- Holds an outboard bearing that takes a track's pull off a worm reducer's shaft.
- Datum: the outer face of a 5 mm side plate. The plate has a 70.6 mm opening on the shaft's axis; the reducer's pilot fills all but its outer 2 mm.
- Four M8 bolts on an 85 mm circle, at 45 degrees, go through the plate into the reducer.
- Bearing: 25 × 52 × 15 mm, 70 to 85 mm from the plate. The shaft fixes its inner ring endwise. Inside the bearing the shaft is 32 mm thick.
- A drum, 64 mm inside, turns round the outer end from 49 mm on.
- The reducer already has two bearings, so the third must not force the shaft.
- Load: an estimated 3.1 kN across the bearing.
- Mud, water; 800 a year.

Three bearings on one shaft only work if the last one finds its own place. So the 1.5 mm spigot is 70 mm in a 70.6 mm opening, and the bolt holes are 9 mm. The bearing centres the housing on the shaft, then the bolts are tightened and friction holds it.

It is turned from 6061-T6, at about a third of steel's weight. The nose is 59 mm across, which leaves 2.5 mm to the drum and 3.5 mm of wall round the bearing. The 48 mm bore clears the shaft. The seat is 16.5 mm deep for a 15 mm bearing, so the outer ring can float.

At the flange, 3.1 kN × 69.5 mm is 215 N m: 19 MPa nominal on the tube, against a yield of 240. A 3 mm chamfer at 45 degrees fills the corner, but leaves a sharp inside edge at each of its ends; the local peak is to be tested. The flange is 104 mm across and 8 mm thick.

CAD program (CadQuery, mm):

```python
"""Bearing housing. z = 0 lies on the side plate. Spigot and bolts have play there, so that the bearing centres it on the reducer's shaft before the bolts are tightened."""

import cadquery as cq

TRACK_X = 395
SPROCKET_HUB_IN = 9
BOSS_PLAY = 0.01
PLATE_X = 296
PLATE_T = 5
GEARBOX_PCD = 85
GEARBOX_PILOT = 70
OUTPUT_D = 25
SPROCKET_BEARING = (OUTPUT_D, 33.6, 52, 15)
BEARING_X = TRACK_X - SPROCKET_HUB_IN - SPROCKET_BEARING[3]  # its inner face: it stands inside the sprocket, and takes the track's pull off the reducer
HOUSING_X, HOUSING_D, HOUSING_BORE, HOUSING_FLOAT = PLATE_X + PLATE_T, 59, 48, 1.5  # the outer ring floats; the reducer holds the shaft endwise
HOUSING_FLANGE_D, HOUSING_FLANGE_T, HOUSING_ROOT, HOUSING_SPIGOT, HOUSING_HOLE = 104, 8, 3, 1.5, 9

seat, nose, r, t = (SPROCKET_BEARING[2] + BOSS_PLAY) / 2, HOUSING_D / 2, HOUSING_BORE / 2, HOUSING_FLANGE_T
floor, end = BEARING_X - HOUSING_FLOAT - HOUSING_X, BEARING_X + SPROCKET_BEARING[3] - HOUSING_X
pilot, flange = GEARBOX_PILOT / 2, HOUSING_FLANGE_D / 2

# Half the section, as (radius, z)
housing = (
    cq.Workplane("XZ")
    .polyline([
        (r, 0.5 - HOUSING_SPIGOT), (r + 0.5, -HOUSING_SPIGOT),
        (pilot - 0.5, -HOUSING_SPIGOT), (pilot, 0.5 - HOUSING_SPIGOT),
        (pilot, 0),
        (flange - 0.5, 0), (flange, 0.5),
        (flange, t - 0.5), (flange - 0.5, t),
        (nose + HOUSING_ROOT, t), (nose, t + HOUSING_ROOT),
        (nose, end - 0.8), (nose - 0.8, end),
        (seat + 0.8, end), (seat, end - 0.8),
        (seat, floor),
        (r, floor),
    ])
    .close()
    .revolve(360, (0, 0, 0), (0, 1, 0))
)

bolt_holes = (
    cq.Workplane("XY")
    .polarArray(GEARBOX_PCD / 2, 45, 360, 4)
    .circle(HOUSING_HOLE / 2)
    .extrude(t)
)

result = housing.cut(bolt_holes)
```
